A coil tong keeps each leg plumb with an upper link that runs parallel to the lifting arm, and this bar is the front half of that link, welded by webs to a rear half 103 mm away. From the centre of a fixed 60 mm pin at the crosshead end, a bronze bush of 70 mm outside diameter sits 1,170 mm along, and the bar takes up to 29 kN in compression. The arm lies in the same plane, is 130 mm deep from its centre line at its middle, and comes as near as 205 mm between centre lines; 40 bars are made a year for indoor use.

Pushed end to end, a long bar could buckle sideways. At 25 mm thick and 96 mm deep in S355 it would hold π² × 210,000 × 125,000 / 1,170² = 189 kN on its own, over six times its load, and the webs add to that.

The depth comes from the bush: 96 mm leaves 13 mm of metal on each side of the 70 mm seat. It also fits the room, since 205 − 130 − 48 = 27 mm stays free beside the arm when the legs are closed.

The sides run straight between two round ends, so the laser cuts a simple outline. The 60 and 70 mm holes are bored after welding, in line with the rear bar; their distance has to match the arm's, or the leg would tilt as it travels.

The model, in build123d:

```python
"""Link front bar."""

import math
from build123d import *

SIDES = (1, -1)
LEAD_IN = 1
EDGE_BREAK = 0.3
ARM_L = 1170
PLATE_T = 25
BUSH_WALL = 5
LINK_R = 48
SMALL_PIN_D = 60
SMALL_SEAT_D = SMALL_PIN_D + 2 * BUSH_WALL
KEEPER_SCREW_OUT = 10
KEEPER_SCREW_Y = 20


def polar(r, angle, at=(0, 0)):
    return at[0] + r * math.cos(math.radians(angle)), at[1] + r * math.sin(math.radians(angle))


def wrap(wheels):
    """The outline that a string takes counter-clockwise round circles (x, y, r); r = 0 is a corner, r < 0 a hollow."""
    runs = []
    for a, b in zip(wheels, wheels[1:] + wheels[:1]):
        normal = math.degrees(math.atan2(b[1] - a[1], b[0] - a[0]) - math.acos((a[2] - b[2]) / math.dist(a[:2], b[:2])))
        runs.append((polar(a[2], normal, a), polar(b[2], normal, b), normal))
    with BuildSketch() as sketch:
        with BuildLine():
            for wheel, before, after in zip(wheels, runs[-1:] + runs, runs):
                if wheel[2]:
                    turn = (after[2] - before[2]) % 360 - 360 * (wheel[2] < 0)
                    ThreePointArc(before[1], polar(wheel[2], before[2] + turn / 2, wheel), after[0])
                Line(after[0], after[1])
        make_face()
    return sketch.sketch


def drill(places, d, depth=None):
    with Locations(*places):
        Hole(d / 2, depth)


def rims(part, *diameters):
    return part.edges().filter_by(GeomType.CIRCLE).filter_by(lambda e: e.is_closed and any(abs(2 * e.radius - d) < 0.01 for d in diameters))


def break_edges(part):
    """Of a plate's outline and windows, on both faces."""
    faces = part.faces().filter_by(Axis.Z).sort_by(Axis.Z)
    chamfer([edge for face in (faces[0], faces[-1]) for edge in face.outer_wire().edges() + face.edges().filter_by(lambda e: not e.is_closed)], EDGE_BREAK)


def keeper_holes(d, at=(0, 0), angle=0):
    centre = polar(d / 2 + KEEPER_SCREW_OUT, angle, at)
    return [polar(KEEPER_SCREW_Y, angle + 90 * s, centre) for s in SIDES]


tapped = False

with BuildPart() as part:
    extrude(wrap([(0, 0, LINK_R), (ARM_L, 0, LINK_R)]), amount=PLATE_T)
    drill([(0, 0)], SMALL_PIN_D)
    drill([(ARM_L, 0)], SMALL_SEAT_D)
    chamfer(rims(part, SMALL_PIN_D, SMALL_SEAT_D), LEAD_IN)
    if tapped:
        drill(keeper_holes(SMALL_PIN_D), 10)
    break_edges(part)

result = part.part
```
